Closing the rear of a servo motor, this piece carries a 47 × 14 mm bearing that must slide 1 mm under a 2.2 mm wave washer, and a brake with 18 N m. From its rear face, the housing's end is 10 mm forward, with a 101 H7 bore; the brake's face is at 42 mm, with a 3.5 mm deep pilot in the bearing's bore, three M4 × 40 screws on a 29 mm radius and a 3 mm pin midway between two; and power leads, which come from the power connector through an 18 mm hole in the housing's top, centred 33 mm forward, must loop round the axis between plate and brake. There the motor's earth lead needs an M4 thread in the plate, on a 40 mm radius, and the thermistors' leads pass to the rear, plug first, through a 6.5 mm hole on a 37.2 mm radius, which a slit bush then closes. M5 countersunk tie bolts pass at ±52 and ±29.5 mm, an encoder on the rear needs M3 threads at ±27.5 mm, and a sealed cap needs M3 threads and 5 mm sleeve seats at ±31 mm both ways; 2,000 a year, splashed with coolant.

The bearing must run true to the housing, so spigot, O-ring groove and bearing seat are milled in one set-up, from 6061-T6 bar. That wastes metal round the boss but needs no die.

A 67 mm boss rises to the brake's face. Its seat is 20.7 mm deep: 2.2 for the washer, 14 for the bearing, 1 to float and 3.5 for the brake's pilot. Between the boss and the spigot's 93 mm bore lies a ring 13 mm wide, where the leads loop.

The spigot is 100.98 mm and alone centres the plate; the tie holes are 5.5 mm and only pass the bolts. The brake screws enter from the rear through counterbores 9.3 mm deep, which leaves 7.3 mm of thread in the brake. Cap threads are 8.4 mm deep and blind, in a 12 mm floor. A 30 mm centre hole admits a sleeve to press the bearing's inner ring home.

The model, in CadQuery:

```python
"""Rear plate."""

import math
import cadquery as cq

FRAME = 115
ARM = 72  # width of the four arms of the cross
WAIST_R = 57.2  # arcs between the arms
NOOK_R = 3.2  # where arc and arm meet
TIE_X, TIE_Y = 52, 29.5
TIES = [(i * TIE_X, j * TIE_Y) for i in (1, -1) for j in (1, -1)]
TIE_HOLE = 5.5
REGISTER_D, SPIGOT_L = 101, 8
SPIGOT_D = REGISTER_D - 0.02
SPIGOT_BORE = 93
SEAL_ROOT_D = 97.8
SEAL_GROOVE = 2.6
SEAL_LAND = 2.4
LEAD_IN = 0.5
PLATE_T = 10
PLATE_CORNER = 3
EAR_STEP, EAR_CHAMFER = 3, 0.4
EDGE_BREAK = 0.3  # round the inner side, where the plate stands out past the housing
RAISED_R, RAISED_CHAMFER, SCALLOP_R = 56.2, 1.2, 5.3
TIE_SINK = 9.4
PLATE_BOSS_D, PLATE_BOSS_AT, PLATE_FLOOR_AT = 67, 42, 12  # the boss carries the brake past the power connector, and the ring round it is the wiring room
PLATE_HOLE = 30  # passes the sleeve that presses the bearing's inner ring on
LEAD_HOLE = 6.5
LEAD_R = 37.2
LEAD_ANGLE = -36
EARTH_R = 40
EARTH_ANGLE = 65
EARTH_TAP = 7
REAR_BEARING = (20, 47, 14)  # 6204
REAR_BEARING_AT = PLATE_BOSS_AT - 18.5
WAVE_H = 2.2
BRAKE_PIN_D = 3
BRAKE_PIN_SINK = 6
BRAKE_PIN_ANGLE = 150
BRAKE_SCREW_R = 29
BRAKE_SCREW_SEAT = 9.3
BRAKE_SCREW_SINK = 8
BRAKE_SCREWS = [(BRAKE_SCREW_R * math.cos(math.radians(a)), BRAKE_SCREW_R * math.sin(math.radians(a))) for a in (90, 210, 330)]
TETHER_R = 27.5
TETHER_TAP = 6.6
CAP_SCREW = 31
CAP_SCREWS = [(i * CAP_SCREW, j * CAP_SCREW) for i in (1, -1) for j in (1, -1)]
SLEEVE_SEAT = 5.1
SLEEVE_SINK = 1.2
CAP_TAP = 8.4


def polar(radius, angle):
    return radius * math.cos(math.radians(angle)), radius * math.sin(math.radians(angle))


def turned(points):
    """A solid of revolution about z from (radius, z) corners."""
    return cq.Workplane("XZ").polyline(points).close().revolve(360, (0, 0), (0, 1))


def drill_depth(d, depth):
    """Full-diameter depth of the drilled hole under a thread of that depth."""
    return depth + {2.5: 0.9, 3: 1, 4: 1.5, 5: 1.8, 8: 3}[d]


TAP_DRILL = {2.5: 2.05, 3: 2.5, 4: 3.3, 5: 4.2, 6: 5, 8: 6.8}


def tapped(d, depth):
    """A blind tapped hole from z = 0 downward, with the drill's point under it."""
    r, drilled = TAP_DRILL[d] / 2, drill_depth(d, depth)
    return turned([(0, 0), (d / 2, 0), (d / 2, -depth), (r, -depth), (r, -drilled), (0, -drilled - r / math.tan(math.radians(70)))])


def pins(points, d, length, z=0):
    """Round pins along z, standing on that height (hanging from it if length is negative)."""
    return cq.Workplane("XY", origin=(0, 0, z)).pushPoints(points).circle(d / 2).extrude(length)


def on_circle(edge, radius, x=0, y=0):
    """Whether an upright edge stands on the circle of that radius about (x, y)."""
    c = edge.Center()
    return abs(math.hypot(c.x - x, c.y - y) - radius) < 1e-3


def rounded_bar(width, height, thickness):
    return cq.Workplane("XY").rect(width, height).extrude(thickness).edges("|Z").fillet(PLATE_CORNER)


def cross(thickness):
    return (
        rounded_bar(FRAME, ARM, thickness)
        .union(rounded_bar(ARM, FRAME, thickness))
        .union(cq.Workplane("XY").circle(WAIST_R).extrude(thickness))
        .edges("|Z")
        .filter(lambda e: on_circle(e, WAIST_R))
        .fillet(NOOK_R)
    )


def raised(thickness):
    scallops = pins([(TIE_X, TIE_Y), (TIE_X, -TIE_Y)], 2 * SCALLOP_R, thickness).mirror("YZ", union=True)
    return (
        cq.Workplane("XY")
        .circle(RAISED_R)
        .extrude(thickness)
        .union(rounded_bar(ARM, FRAME, thickness))
        .edges("|Z")
        .filter(lambda e: on_circle(e, RAISED_R) and abs(e.Center().y) > 1)
        .fillet(NOOK_R)
        .cut(scallops)
        .edges("|Z")
        .filter(lambda e: on_circle(e, RAISED_R) and any(on_circle(e, SCALLOP_R, x, y) for x, y in TIES))
        .fillet(2)
    )


def spigot_profile():
    """Outside of a spigot from its shoulder to its tip, as (radius, length)."""
    r, root = SPIGOT_D / 2, SEAL_ROOT_D / 2
    return [(r, 0), (r, SEAL_LAND), (root, SEAL_LAND), (root, SEAL_LAND + SEAL_GROOVE), (r, SEAL_LAND + SEAL_GROOVE), (r, SPIGOT_L - LEAD_IN), (r - LEAD_IN, SPIGOT_L)]


seat, floor = REAR_BEARING[1] / 2, REAR_BEARING_AT - WAVE_H
ears = cross(PLATE_T - EAR_STEP).faces("<Z").edges().chamfer(EAR_CHAMFER).translate((0, 0, EAR_STEP))
plate = (
    raised(PLATE_T)
    .faces("<Z").edges().chamfer(RAISED_CHAMFER)
    .union(ears)
    .faces(">Z").edges().chamfer(EDGE_BREAK)
)
plate = plate.union(turned([(0, PLATE_T), *[(r, PLATE_T + z) for r, z in spigot_profile()], (SPIGOT_BORE / 2, PLATE_T + SPIGOT_L), (SPIGOT_BORE / 2, PLATE_FLOOR_AT),
                            (PLATE_BOSS_D / 2, PLATE_FLOOR_AT), (PLATE_BOSS_D / 2, PLATE_BOSS_AT), (0, PLATE_BOSS_AT)]))
plate = plate.cut(turned([(0, 0), (PLATE_HOLE / 2, 0), (PLATE_HOLE / 2, floor), (seat, floor), (seat, PLATE_BOSS_AT - LEAD_IN), (seat + LEAD_IN, PLATE_BOSS_AT), (0, PLATE_BOSS_AT)]))

tie = turned([(0, 0), (TIE_SINK / 2, 0), (TIE_HOLE / 2, (TIE_SINK - TIE_HOLE) / 2), (TIE_HOLE / 2, PLATE_T), (0, PLATE_T)])
for x, y in TIES:
    plate = plate.cut(tie.translate((x, y, EAR_STEP)))

plate = (
    plate
    .cut(pins(BRAKE_SCREWS, 4.5, PLATE_BOSS_AT))
    .cut(pins(BRAKE_SCREWS, BRAKE_SCREW_SINK, BRAKE_SCREW_SEAT))
    .cut(pins([polar(BRAKE_SCREW_R, BRAKE_PIN_ANGLE)], BRAKE_PIN_D, -BRAKE_PIN_SINK, PLATE_BOSS_AT))
    .cut(pins(CAP_SCREWS, SLEEVE_SEAT, SLEEVE_SINK))
    .cut(pins([polar(LEAD_R, LEAD_ANGLE)], LEAD_HOLE, PLATE_FLOOR_AT))
)

cap_tap = tapped(3, CAP_TAP).rotate((0, 0, 0), (1, 0, 0), 180)
for x, y in CAP_SCREWS:
    plate = plate.cut(cap_tap.translate((x, y, 0)))

tether_tap = tapped(3, TETHER_TAP).rotate((0, 0, 0), (1, 0, 0), 180)
for x in (TETHER_R, -TETHER_R):
    plate = plate.cut(tether_tap.translate((x, 0, 0)))

plate = plate.cut(tapped(4, EARTH_TAP).translate((*polar(EARTH_R, EARTH_ANGLE), PLATE_FLOOR_AT)))

result = plate
```
